Room light of 1,000 lux must not get past a plate reader's small front door into its measuring chamber. The door shuts against this seal. Heights run up the front wall.
- The seal lies in a seat 135.4 mm wide, from height 122.8 to 169.2, and 0.8 mm deep.
- In the seat is an opening for the plate carrier, 110 mm wide from height 128 to 159, which must stay free.
- The door's back stops level with the seat's edge. It presses with two cross ribs 1.6 mm thick, at heights 126 and 165, and with side rims about 2 mm wide, 131 mm apart between their middles.
- Only a light spring shuts the door, at every plate change, and it has to close fully.
- Chamber up to 60 °C.
- Yearly need: 800.

The spring is weak and the door must close fully, so the seal has to give way under very little force. Black felt does, and its fibres swallow light along the narrow ribs. It also lets the door go without sticking.

It is 1 mm thick in a seat 0.8 mm deep. The door stops level with the seat's edge, so it squeezes the felt by 0.2 mm each time, and the spring never has to crush it further.

The outline is 135 × 46 mm, which drops into the seat with 0.2 mm all round. The hole is 110 × 31 mm, the same as the carrier's opening, so no felt hangs in the carrier's way. That leaves 12.5 mm at the sides, 10 above and 5 below, so the cross ribs and side rims meet felt all round the opening. The strip below is the narrowest: its rib runs 1.2 mm from the hole.

A flat frame like this is cut from sheet with a steel-rule die and glued in.

CAD program (build123d, mm):

```python
"""Door seal, drawn flat: y is the height up the front wall, x runs across from the reader's middle, z from the seat's floor toward the door."""

from build123d import *

DOOR_X = 29
DOORWAY_W = 139
FELT_Z = (123, 169)
FELT_T = 1
SLOT_W, SLOT_Z = 108, (129, 158)  # the carrier's way out, for plates to 23 high; the seat's opening is 1 larger all round
CUT = Mode.SUBTRACT


def felt_outline(grow):
    with BuildSketch() as outline, Locations((DOOR_X, sum(FELT_Z) / 2)):
        RectangleRounded(DOORWAY_W - 4 + 2 * grow, FELT_Z[1] - FELT_Z[0] + 2 * grow, 1 + grow)
    return outline.sketch


def slot_outline(grow):
    with BuildSketch() as outline:
        RectangleRounded(SLOT_W + 2 * grow, SLOT_Z[1] - SLOT_Z[0] + 2 * grow, 3.5 + grow)
    return outline.sketch


with BuildPart() as felt:
    with BuildSketch():
        add(felt_outline(0))
        with Locations((DOOR_X, sum(SLOT_Z) / 2)):
            add(slot_outline(1), mode=CUT)
    extrude(amount=FELT_T)

result = felt.part
```
